A robot's load deck lifts out between two fixed sills. Under each seam lies a foam strip that stops spilled drinks; this part holds it up.

Datum: z 0 on the steel rim below, y 0 at the seam's middle, positive toward the deck.
- Seam: 0.7 wide. The undersides of deck and sill are at z 20.24.
- Foam: 343 × 8 × 5, self-adhesive, to be squeezed to 3.4. It lies from y −3.35 to 4.65.
- Foam pressure: allow 150 N over the length.
- The rim is solid from y −4.35, where a cable hole begins, to y 15.15, the edge of a large window.
- Upstands at x ±171.8 limit the length.
- 2,000 a year, in an occasionally damp place.

The foam needs a level shelf 16.84 mm above the rim: 20.24 less the squeezed 3.4. An angle gives that with one bend. It is cut from 1.52 mm DC01, welded to the rim by its foot and painted with it.

The flange is 14.5 mm wide and begins level with the foam's edge at y −3.35, so it stays 1 mm clear of the cable hole. After the bend 11.5 mm of it is flat, enough for the 8 mm strip.

The leg stands on the deck's side, 4 mm from the window's edge, on solid rim. The foam's 150 N acts 9 mm from it and bends the sheet with only 10 MPa, so the shelf stays level and the squeeze even.

At 343 mm the rail is as long as the foam and just fits between the upstands.

The model, in OpenSCAD:

```openscad
// Seal rail. Stands on the rim and carries a seal; its flange ends at y = 0, which is y -3.35 as measured from the seam's middle.

$fn = 96;

SHELL = 1.52;
HEAVY = 4.76;
RIM_T = HEAVY;
RIM_Z = 350;
STANDOFF_H = 25;
DECK_Z = RIM_Z - RIM_T + STANDOFF_H;
SEAL = [343, 8, 5];
SEAL_GAP = 3.4;
SEAL_RAIL_W = 14.5;

eps = 0.01;

// A rectangle from [low, low] to [x, y], with its upper right corner rounded.
module rounded_corner(x, y, r, low = 0) {
    hull() {
        translate([low, low]) square([x - low, y - r - low]);
        translate([low, low]) square([x - r - low, y - low]);
        translate([x - r, y - r]) circle(r);
    }
}

// Section of a bent sheet: w and h are its outer sizes, radius is inside the bend.
module strip(w, h, t, radius) {
    difference() {
        rounded_corner(w, h, radius + t);
        rounded_corner(w - t, h - t, radius, -eps);
    }
}

top = DECK_Z - RIM_Z - SEAL_GAP;

rotate([90, 0, 90])
    linear_extrude(SEAL[0], center = true)
        strip(SEAL_RAIL_W, top, SHELL, SHELL);
```
